A swivelling tool holder that bends spring wire rides on this slide, which a ball screw moves over 90 mm. From the holder's pivot axis and the guideway's floor, the way is 92 mm wide and 24 mm deep, under keepers that leave 77 mm open; the holder lies 40 mm up, on a 12 mm shoulder screw with an M10 thread, and is clamped by two M10 screws at a radius of 45 mm, 35° to each side of the inward direction; the nut's housing stands 102 to 147 mm outward with M8 threads at 113 and 136 mm, 28 mm off the axis; and a fixed 16 mm stop pin, 9.2 mm high, stands 52 mm outward when 60 mm of inward and 30 mm of outward travel remain. The ball screw pushes with up to 19 kN at 90 mm above the floor, the wire resists at 60 mm, hard scale gets into the way, and 80 slides are needed a year.

In work the load is 19 kN of thrust, with screw and wire 30 mm apart in height: 19 × 30 = 570 N m that tilts the slide. It is therefore a tee whose wings, 91.9 mm wide and 23.9 mm thick, bear under the keepers. I mill it from heat-treated 42CrMo4 and nitride it against scale; back and wings are ground.

A slot in the underside, 18 mm wide and 106 mm long, runs over the stop pin: 106 − 16 = 90 mm of travel.

On top, a channel 4 mm deep takes the nut housing between its shoulders, so the thrust doesn't rest on the four screws. Their heads are sunk in the underside and pass over the way's floor.

The pivot's shoulder sits 10 mm deep in a 12 H7 hole. If it alone takes the thrust, the hole bears 19 000/(12 × 10) = 158 N/mm², which this steel stands. Two M10 threads beside it clamp the holder.

The part in build123d (millimetres):

```python
"""Point slide. X runs outward, with the pivot's axis at 198, and Z runs up, with the way's floor at 15."""

import math
from build123d import *

def polar(radius, angle, about=(0, 0)):
    return (about[0] + radius * math.cos(math.radians(angle)), about[1] + radius * math.sin(math.radians(angle)))


def grid(us, vs):
    return [(u, v) for u in us for v in vs]


def both(size, about=0):
    return (about - size, about + size)


PITCH = {4: 0.7, 5: 0.8, 6: 1, 8: 1.25, 10: 1.5, 12: 1.75, 16: 2, 20: 2.5, 24: 3}
CORE = {4: 3.3, 5: 4.2, 6: 5, 8: 6.8, 10: 8.5, 12: 10.2, 16: 14, 20: 17.5, 24: 21}
CLEAR = {4: 4.5, 5: 5.5, 6: 6.6, 8: 9, 10: 11, 12: 13.5, 16: 17.5, 20: 22}
SINK = {4: 8, 5: 10, 6: 11, 8: 15, 10: 18, 12: 20, 16: 26, 20: 33}
PLAY = 0.05  # a side, in slideways and pilots
SLIP = 0.02
ROOT = 0.5
WAY_FLOOR = 15
WAY_TOP = 39
RAM_WING, RAM_HALF, RAM_TOP = 46, 38, 55
POINT_RANGE = (-60, 30)
POINT_SLIDE_X = (140, 355)
STOP_PIN_X, STOP_PIN_D, STOP_PIN_L = 250, 16, 24  # bears the servo's rated thrust
PIVOT_X = 198
SWIVEL_R = 45
SWIVEL_AT = 35
PIVOT_D = 12
PIVOT_SUNK = 10
PIVOT_THREAD = (10, 16)
SWIVEL_SCREWS = [polar(SWIVEL_R, 180 + a, (PIVOT_X, 0)) for a in both(SWIVEL_AT)]
NUT_HOUSING_X, NUT_HOUSING_SCREWS = (300, 345), grid((311, 334), both(28))
NUT_TENON = 4
HIGH = (Align.CENTER, Align.CENTER, Align.MAX)
CUT = Mode.SUBTRACT
FACING = {"+Z": (0, 0, 0), "-Z": (180, 0, 0), "+X": (0, 90, 0), "-X": (0, -90, 0), "+Y": (-90, 0, 0), "-Y": (90, 0, 0)}


def on(side, level, points=((0, 0),)):
    """Places on the face that looks toward side; the points give the other two coordinates in the order x, y, z."""
    k = "XYZ".index(side[1])
    return [Location((*p[:k], level, *p[k:]), FACING[side]) for p in points]


def middle(span):
    return (span[0] + span[1]) / 2


def slab(xs, ys, zs, mode=Mode.ADD, radius=0, bevel=0):
    """A rectangle between two x and two y, with round or bevelled corners, extruded between two z."""
    with BuildSketch(Plane.XY.offset(min(zs))) as outline:
        with Locations((middle(xs), middle(ys))):
            Rectangle(abs(xs[1] - xs[0]), abs(ys[1] - ys[0]))
        if radius:
            fillet(outline.vertices(), radius)
        if bevel:
            chamfer(outline.vertices(), bevel)
    extrude(outline.sketch, abs(zs[1] - zs[0]), dir=(0, 0, 1), mode=mode)


def prism(points, span, along="Z", mode=Mode.ADD):
    """An outline of corners (u, v) or (u, v, radius), extruded over a span of the axis."""
    plane = {"X": Plane.YZ.offset(min(span)), "Y": Plane.XZ.offset(-max(span)), "Z": Plane.XY.offset(min(span))}[along]
    extrude(outline_on(plane, points), abs(span[1] - span[0]), dir=plane.z_dir, mode=mode)


def outline_on(plane, points):
    with BuildSketch(plane) as outline:
        Polygon(*[p[:2] for p in points], align=None)
        for p in points:
            if len(p) > 2:
                fillet(outline.vertices().sort_by_distance((p[0], p[1], 0))[0], p[2])
    return outline.sketch


def bored(places, d, depth):
    with Locations(*places):
        Cylinder(d / 2, depth, align=HIGH, mode=CUT)


def tapped(places, size, depth):
    """Blind threads, drilled three pitches deeper."""
    bored(places, CORE[size], depth + 3 * PITCH[size])
    bored(places, size, depth)


def sunk(size):
    return size + 0.5


def counterbored(places, size, through, depth=None):
    bored(places, CLEAR[size], through)
    bored(places, SINK[size], depth or sunk(size))


def channel(sides, zs, span, along):
    """A slot from its floor up, with a radius in both corners."""
    prism([(sides[0], zs[1]), (sides[0], zs[0], ROOT), (sides[1], zs[0], ROOT), (sides[1], zs[1])], span, along, CUT)


def edges_at(builder, **levels):
    """The edges that lie in the planes named, such as Z=10."""
    edges = builder.edges()
    for name, level in levels.items():
        edges = edges.filter_by(lambda edge: all(abs(getattr(edge @ k, name) - level) < 0.001 for k in (0, 0.5, 1)))
    return edges


def tee_section(wing, half, floor, shoulder, top):
    return [(-wing, floor), (wing, floor), (wing, shoulder), (half, shoulder, ROOT), (half, top), (-half, top), (-half, shoulder, ROOT), (-wing, shoulder)]


RAM_SECTION = tee_section(RAM_WING - PLAY, RAM_HALF, WAY_FLOOR + PLAY, WAY_TOP - PLAY, RAM_TOP)

with BuildPart() as slide:
    prism(RAM_SECTION, POINT_SLIDE_X, "X")
    slab(POINT_SLIDE_X, both(RAM_WING), (0, RAM_TOP), Mode.INTERSECT, bevel=7)
    slab((STOP_PIN_X - POINT_RANGE[1] - STOP_PIN_D / 2, STOP_PIN_X - POINT_RANGE[0] + STOP_PIN_D / 2), both(STOP_PIN_D / 2 + 1), (0, STOP_PIN_L + 1),
         CUT, radius=STOP_PIN_D / 2 + 0.5)  # ends the travel
    fillet(edges_at(slide, Z=STOP_PIN_L + 1), ROOT)
    channel((NUT_HOUSING_X[0] - SLIP, NUT_HOUSING_X[1]), (RAM_TOP - NUT_TENON, RAM_TOP), both(RAM_WING), "Y")  # takes the nut housing's thrust
    bored(on("+Z", RAM_TOP, [(PIVOT_X, 0)]), PIVOT_D, PIVOT_SUNK)  # H7; the pivot's shoulder takes the coiling force
    tapped(on("+Z", RAM_TOP - PIVOT_SUNK, [(PIVOT_X, 0)]), PIVOT_THREAD[0], PIVOT_THREAD[1] + 3)
    tapped(on("+Z", RAM_TOP, SWIVEL_SCREWS), 10, 18)
    counterbored(on("-Z", WAY_FLOOR, NUT_HOUSING_SCREWS), 8, RAM_TOP)

result = slide.part
```
